Through this half of a toy dog's left rear leg, the drive moves the paw. Datum: middle of the thigh on the seam with the outer half; y up, depth inward.

- Rocker spigot: 5.5 × 4 mm, corners 0.6 mm, centred at y = 7.9. It reaches from depth 3.2 to 0.2 mm and takes a 2 × 6 screw with a 3.8 mm head, driven from outside. The leg stands 19.6° back from the rocker.
- Outer half: a 6.11 mm socket over the hip, starting 1.2 mm outside the seam; a 3.35 mm socket at y = -16.6; a boss with a 1.7 mm pilot, 0.3 mm forward, at y = -29.9, for a 2 × 8 screw with a 3.8 mm head, driven from the dog's side.
- The dog's flank is at depth 3.5 mm beside the hip; the belly ends at y = -14.6.
- 8 N fore and aft at y = -29.9.
- 200,000 a year.

A paw load of 8 N, 37.8 mm below the hip, twists the spigot with 302 N·mm, so the hip hub comes first. Its socket follows the spigot with 0.15 mm of play, turned by 19.6°. Each long side gets about 302 / 3.7 = 82 N on 2.75 × 2.9 mm, or 10 MPa on average, which ABS bears.

The hip screw's head sits on a 1.2 mm floor. Round it stands a 6.2 mm ring that presses into the outer half, so the force of closing the leg runs straight into the hub. A loose 3.2 mm peg stops the halves from turning.

The thigh is only 3 mm deep on this side, to clear the flank by 0.5 mm. Knee and paw bulge inward to 7.6 and 12.2 mm, where the belly has tapered away. The paw screw's head lies in a 4.3 mm well, so a short screw reaches the boss.

Walls are 1.4 mm, injection moulded, with every feature along the draw.

The part in build123d (millimetres):

```python
"""Rear left inner shell. Drawn as the right one (x forward, y up, z outward, so depth is -z), then mirrored, so that x runs backward in the result."""

import math
from functools import cache
from build123d import *

DRAFT = 0.7  # degrees, on posts, ribs and bores
LEAN = 0.02  # slope with which every skin leaves its seam
LEAD = 0.3  # lead-in of pegs, pins and bores
SCREW_HOLE = 2.3
WELL_D = 4.3
TUBE_D = 6.5
WELL_FLOOR = 1.2
KEY, KEY_R, KEY_Y = (5.5, 4), 0.6, (21.3, 24.3)
LEG_Y, LEG_WALL = 24.5, 1.4
BULB = ((0, 0, 0), (10, 13.2, (3, 9.3)), 2.2, 2.2)
KNEE = ((0, -19.4, 0), (8.2, 9.5, (7.6, 9)), 2, 2)
PAW_Y, PAW_L, PAW_UP, PAW_W, PAW_FULL = -35, 12.9, 17.3, 12.2, 2.8
SOLE = {"front": -34.6, "rear": -36.2}
LEG_HUB = {"front": (0.7, 4.4), "rear": (0, 7.9)}
LEG_SET = {"front": 4.2, "rear": -19.6}  # degrees forward of its carrier or rocker
AXLE = (0.3, -29.9)
ROLLER_D = 19.4
ROLLER_W = 3.2
SKID_R = 9.3
SKID_W = 11.2
LEG_PEG = (0, -16.6)
PEG_D = 3.2
PEG_END = 3.2
HIP_RING_D = 6.2
HIP_RING_BORE = 4.1
FLAT = Plane.XY
sin, cos, tan = [lambda a, f=f: f(math.radians(a)) for f in (math.sin, math.cos, math.tan)]


def post(plane, at, d, z0, z1, draft=DRAFT):
    """A round boss or bore along the plane's normal: d at z0, narrowing toward z1 (widening, if draft is negative)."""
    start = Plane(plane.from_local_coords((*at, z0)), x_dir=plane.x_dir, z_dir=plane.z_dir * math.copysign(1, z1 - z0))
    length = abs(z1 - z0)
    return Solid.make_cone(d / 2, d / 2 - length * tan(draft), length, start) if draft else Solid.make_cylinder(d / 2, length, start)


def hollow(rooms, fittings):
    """The room inside a shell, less the bosses and ribs that stand in it."""
    with BuildPart(mode=Mode.PRIVATE) as core:
        add(rooms)
        add(fittings.part, mode=Mode.SUBTRACT)
    return core.part


def beyond(plane, z=0):
    """All that lies past z."""
    return Solid.make_box(300, 300, 150, Plane(plane.from_local_coords((-150, -150, z)), x_dir=plane.x_dir, z_dir=plane.z_dir))


def egg(p, centre, radii, plan=2, side=2):
    """Distance of p outside an egg; a radius may be a pair (toward minus, toward plus)."""
    sizes = [r[q > o] if isinstance(r, tuple) else r for q, o, r in zip(p, centre, radii)]
    u, v, w = [abs(q - o) / r + 1e-9 for q, o, r in zip(p, centre, sizes)]
    flat = (u ** plan + v ** plan) ** (1 / plan)
    size = (flat ** side + w ** side) ** (1 / side)
    share = (flat / size) ** (side - 1)
    return (size - 1) / math.hypot(share * (u / flat) ** (plan - 1) / sizes[0], share * (v / flat) ** (plan - 1) / sizes[1], (w / size) ** (side - 1) / sizes[2])


def ring(form, plane, reach, rise, spokes, inset=0, past=0):
    """Where rays from the middle of the seam, rising by that angle, meet the form; inset goes inside it."""
    o, ex, ey, ez = map(tuple, (plane.origin, plane.x_dir, plane.y_dir, plane.z_dir))
    points = []
    for k in range(spokes):
        a, b, c = reach[0] * cos(rise) * sin(360 * k / spokes), -reach[1] * cos(rise) * cos(360 * k / spokes), (reach[2] + past) * sin(rise)
        near, far = 0.1, 2.1
        for _ in range(22):
            t = (near + far) / 2
            high = c * t - past
            inside = form([o[i] + (a * ex[i] + b * ey[i]) * t + max(high, 0) * ez[i] for i in range(3)]) + LEAN * high + inset < 0
            near, far = (t, far) if inside else (near, t)
        points.append((a * t, b * t, c * t - past))
    return points


def loop(points):
    return Wire([Edge.make_spline(points, periodic=True, parameters=list(range(len(points) + 1)))])


def dome(form, plane, reach, rings, spokes, inset=0, past=0):
    """The half of a form that stands on plane; it starts past the plane, if it is the room of a shell."""
    rows = [ring(form, plane, reach, 88.5 * k / rings, spokes, inset, past) for k in range(rings + 1)]
    crown = sum(p[2] for p in rows[-1]) / spokes
    rows[-1] = [(x, y, crown) for x, y, _ in rows[-1]]
    return Solid.make_loft([loop([plane.from_local_coords(p) for p in row]) for row in rows])


def key(at, z0, z1, play=0, turn=0):
    """The oblong spigot that carries a leg, or its socket."""
    with BuildPart() as spigot:
        with BuildSketch(FLAT.offset(z0)):
            with Locations(at):
                RectangleRounded(KEY[0] + play, KEY[1] + play, KEY_R, rotation=turn)
        extrude(amount=z1 - z0)
    return spigot.part


OUTER, INNER = 1, -1
HIP_SCREW_SEAT = KEY_Y[1] - LEG_Y + WELL_FLOOR


@cache
def leg_skin(end, half, inset=0, past=0):
    """Bulb, knee and paw of a right leg on one side of the seam; the front paw has a round skid under its sole."""
    less = lambda radii: tuple(tuple(v - inset for v in r) if isinstance(r, tuple) else r - inset for r in radii)
    on = lambda x, y: Plane((x, y, 0), x_dir=(half, 0, 0), z_dir=(0, 0, half))
    lobe = lambda form, at, reach: dome(form, on(*at), reach, 10, 28, past=past)
    bulb, knee, side = less(BULB[1]), less(KNEE[1]), half == OUTER
    knee = (knee[0], (knee[1], knee[1] - 1.2 * inset), knee[2])  # a web is left across the waist
    paw, skid = less((PAW_L, PAW_W, PAW_UP)), less((SKID_R, SKID_R, SKID_W))
    sole = Plane((0, SOLE[end] + inset, 0), x_dir=(1, 0, 0), z_dir=(0, -1, half * tan(1)))
    with BuildPart() as leg:
        add(lobe(lambda p: egg((p[0], p[2], p[1]), (0, 0, PAW_Y), paw, PAW_FULL), (0, PAW_Y + 3), (paw[0], paw[2], paw[1])))
        add(beyond(sole), mode=Mode.SUBTRACT)
        add(lobe(lambda p: egg(p, KNEE[0], knee), KNEE[0][:2], (knee[0], knee[1][1], knee[2][side])))
        add(lobe(lambda p: egg(p, BULB[0], bulb, BULB[2], BULB[3] if side else 3.6), BULB[0][:2], (*bulb[:2], bulb[2][side])))
        if end == "front":
            add(lobe(lambda p: egg(p, (*AXLE, 0), skid), AXLE, skid) & beyond(sole, -1))
    return leg.part


def roller_slot():
    return post(FLAT, AXLE, ROLLER_D + 0.8, -ROLLER_W / 2 - 0.3, ROLLER_W / 2 + 0.3, 0)


def paw_seat(end):
    """Where the shells' screw bosses meet."""
    return -ROLLER_W / 2 - 0.3 if end == "front" else 0


@cache
def inner_shell(end):
    """The outer shell is pressed on over a ring round the hip screw, so that the push runs straight into the hub; a loose peg clocks it."""
    seat = paw_seat(end)
    peg = post(FLAT, LEG_PEG, PEG_D - 2 * PEG_END * tan(DRAFT), PEG_END, -9, -DRAFT)
    with BuildPart() as inside:
        add(peg)
        add([post(FLAT, AXLE, TUBE_D, seat, -13, -DRAFT), post(FLAT, LEG_HUB[end], 8.6, 0, -4, -DRAFT)])
    with BuildPart() as shell:
        add(leg_skin(end, INNER))
        add(hollow(leg_skin(end, INNER, LEG_WALL, 1), inside), mode=Mode.SUBTRACT)
        add([post(FLAT, LEG_HUB[end], 8.2, KEY_Y[0] - LEG_Y + 0.1, -0.5, -DRAFT), post(FLAT, LEG_HUB[end], 7, 0, HIP_SCREW_SEAT)])  # hub
        if seat:
            add(roller_slot(), mode=Mode.SUBTRACT)
        add([peg & beyond(FLAT), post(FLAT, LEG_HUB[end], HIP_RING_D, HIP_SCREW_SEAT, PEG_END)])
        chamfer(shell.edges().group_by(Axis.Z)[-1], LEAD)
        add(post(FLAT, LEG_HUB[end], HIP_RING_BORE, HIP_SCREW_SEAT, PEG_END, -DRAFT), mode=Mode.SUBTRACT)
        add(post(FLAT, AXLE, WELL_D, seat - WELL_FLOOR, -15, -DRAFT), mode=Mode.SUBTRACT)
        add(key(LEG_HUB[end], -6, KEY_Y[1] - LEG_Y, 0.15, -LEG_SET[end]), mode=Mode.SUBTRACT)
        add([post(FLAT, at, SCREW_HOLE, 2, -5, 0) for at in (AXLE, LEG_HUB[end])], mode=Mode.SUBTRACT)
    return shell.part


result = mirror(inner_shell('rear'), Plane.YZ)
```
